This part carries the gas valve of a fire table and shows the knob's face in a 110 mm wide notch in a side panel of 0.6 mm sheet. The datum is the knob's axis where it crosses the face. The notch's raw lower edge lies 44 mm below and 9 mm in front; M5 screws enter from both sides, 28 mm above and 9.5 mm behind. Overhead, 60 mm up, is a heat baffle with M4 holes 35 mm either side of centre, 77 and 175 mm behind; a 30 mm passage for the burner's inlet is needed at 147 mm. The valve's mount takes M4 screws from each side, 32 mm behind, 8 mm below and 34 mm above. An 8 mm shaft passes the face. Further back, a hose and the cylinder's collar, up to 44 mm above the axis from 172 mm behind, must pass below. The knob may be pushed with 150 N. 20,000 a year.

The valve sits behind a thin side panel that would bend under 150 N, so the push should go up into the baffle. I fold face and support from one 1 mm sheet of DC01 steel. The face is 109.4 mm wide, 0.3 mm clear on each side of the notch, and a 9 mm sill at its foot covers the raw edge.

Behind the face a channel runs back 187 mm under the baffle. Its four screws take the push: 150 N × 60 mm over their 98 mm spacing is about 92 N for each pair.

The channel's cheeks hold the valve's mount. They are deep for the first 42 mm only, then taper from 20 to 7 mm, which leaves at least 7.6 mm above the cylinder's collar. Clinch nuts go in 6.4 mm holes for the side screws, since the sheet is too thin to thread.

It is pierced and blanked in a compound die, bent on a brake and powder coated.

The part in FreeCAD (millimetres):

```python
"""Control panel. A face with a sill, on a channel that reaches back to the baffle and carries the valve between its cheeks."""

import math

import FreeCAD as App
import Part
from FreeCAD import Vector

CLEAR_M4 = 4.5
CLINCH_M5 = 6.4
NOTCH = 110
NOTCH_SCREW = (28, -9.5)  # its y and z on the control panel
BURNER_R = 120
ARM_SCREWS = (-92, -190)
ARM_Y = 35
VENTURI_WAY = 30  # the pan lifts straight out with its venturi and shutter
CONTROL_X, CONTROL_TOP, SILL_Y, SILL = -267, 60, -43, 9
CONTROL_W = NOTCH - 0.6  # room for both coats and for the bends' tolerance
CONTROL_T = 1
SPINDLE_HOLE = 10
CHEEK, CHEEK_Y, ARM_H, ARM_TIP = 42, -22, 20, 7  # the sides of the channel that carries the valve
MOUNT_SCREWS = (-8, 34)
MOUNT_Z = -1
VALVE_DEPTH = 31

ARM_HOLES = [(hand * ARM_Y, CONTROL_X - x) for x in ARM_SCREWS for hand in (-1, 1)]
MOUNT_HOLES = [(y, MOUNT_Z - VALVE_DEPTH) for y in MOUNT_SCREWS]

arm, front = max(ARM_SCREWS) - CONTROL_X + 12, 2.5 * CONTROL_T
side, t, r = CONTROL_W / 2, CONTROL_T, 2 * CONTROL_T  # r is the outside radius of the bends


def profile(corners):
    """A flat face from its corners, each a point and the radius of its square bend, 0 if sharp."""
    edges = []
    for i, (p, radius) in enumerate(corners):
        q, next_radius = corners[(i + 1) % len(corners)]
        back = (corners[i - 1][0] - p).normalize() * radius
        ahead = (q - p).normalize() * radius
        if radius:
            middle = p + (back + ahead) * (1 - math.sqrt(0.5))
            edges.append(Part.Arc(p + back, middle, p + ahead).toShape())
        edges.append(Part.makeLine(p + ahead, q + (p - q).normalize() * next_radius))
    return Part.Face(Part.Wire(edges))


def cross_hole(y, z, diameter):
    """A cutter along x, through both cheeks."""
    return Part.makeCylinder(diameter / 2, 2 * CONTROL_W, Vector(-CONTROL_W, y, z), Vector(1, 0, 0))


def top_hole(x, z, diameter):
    """A cutter along y, through the top of the channel."""
    return Part.makeCylinder(diameter / 2, 6, Vector(x, CONTROL_TOP - 3, z), Vector(0, 1, 0))


# the face, with its sill and the short flange that meets the channel
face = profile([
    (Vector(-side, SILL_Y, SILL), 0),
    (Vector(-side, SILL_Y, -t), r),
    (Vector(-side, CONTROL_TOP - t, -t), t),
    (Vector(-side, CONTROL_TOP - t, -front), 0),
    (Vector(-side, CONTROL_TOP, -front), 0),
    (Vector(-side, CONTROL_TOP, 0), r),
    (Vector(-side, SILL_Y + t, 0), t),
    (Vector(-side, SILL_Y + t, SILL), 0),
]).extrude(Vector(CONTROL_W, 0, 0))
corners = [
    Part.makeBox(
        6 * CONTROL_T, 6 * CONTROL_T, front,
        Vector(x - 3 * CONTROL_T, CONTROL_TOP - 3 * CONTROL_T, -front),
    )
    for x in (-side, side)
]

# the channel
channel = profile([
    (Vector(-side, CHEEK_Y, -arm), 0),
    (Vector(-side, CONTROL_TOP, -arm), r),
    (Vector(side, CONTROL_TOP, -arm), r),
    (Vector(side, CHEEK_Y, -arm), 0),
    (Vector(side - t, CHEEK_Y, -arm), 0),
    (Vector(side - t, CONTROL_TOP - t, -arm), t),
    (Vector(-side + t, CONTROL_TOP - t, -arm), t),
    (Vector(-side + t, CHEEK_Y, -arm), 0),
]).extrude(Vector(0, 0, arm - front))
# room for the hose, and for the cylinder's collar as it is lifted in
room = Part.Face(Part.makePolygon([
    Vector(-CONTROL_W, SILL_Y, -CHEEK),
    Vector(-CONTROL_W, SILL_Y, -arm),
    Vector(-CONTROL_W, CONTROL_TOP - ARM_TIP, -arm),
    Vector(-CONTROL_W, CONTROL_TOP - ARM_H, -CHEEK),
    Vector(-CONTROL_W, SILL_Y, -CHEEK),
])).extrude(Vector(2 * CONTROL_W, 0, 0))
channel = channel.cut(room)
cheek_corners = App.BoundBox(-CONTROL_W, SILL_Y, -arm - 1, CONTROL_W, CONTROL_TOP - 5.5, 1 - CHEEK)
channel = channel.makeFillet(4, [
    e for e in channel.Edges
    if e.BoundBox.YLength < 0.01 and e.BoundBox.ZLength < 0.01 and cheek_corners.isInside(e.CenterOfMass)
])

spindle = Part.makeCylinder(SPINDLE_HOLE / 2, 6, Vector(0, 0, -3))
notch_holes = cross_hole(*NOTCH_SCREW, CLINCH_M5)
mount_holes = [cross_hole(y, z, CLEAR_M4) for y, z in MOUNT_HOLES]
arm_holes = [top_hole(x, z, CLEAR_M4) for x, z in ARM_HOLES]
venturi_way = top_hole(0, CONTROL_X + BURNER_R, VENTURI_WAY)

result = (
    face.cut(corners)
    .fuse(channel)
    .cut([spindle, notch_holes, *mount_holes, *arm_holes, venturi_way])
    .removeSplitter()
)
Part.show(result)
```
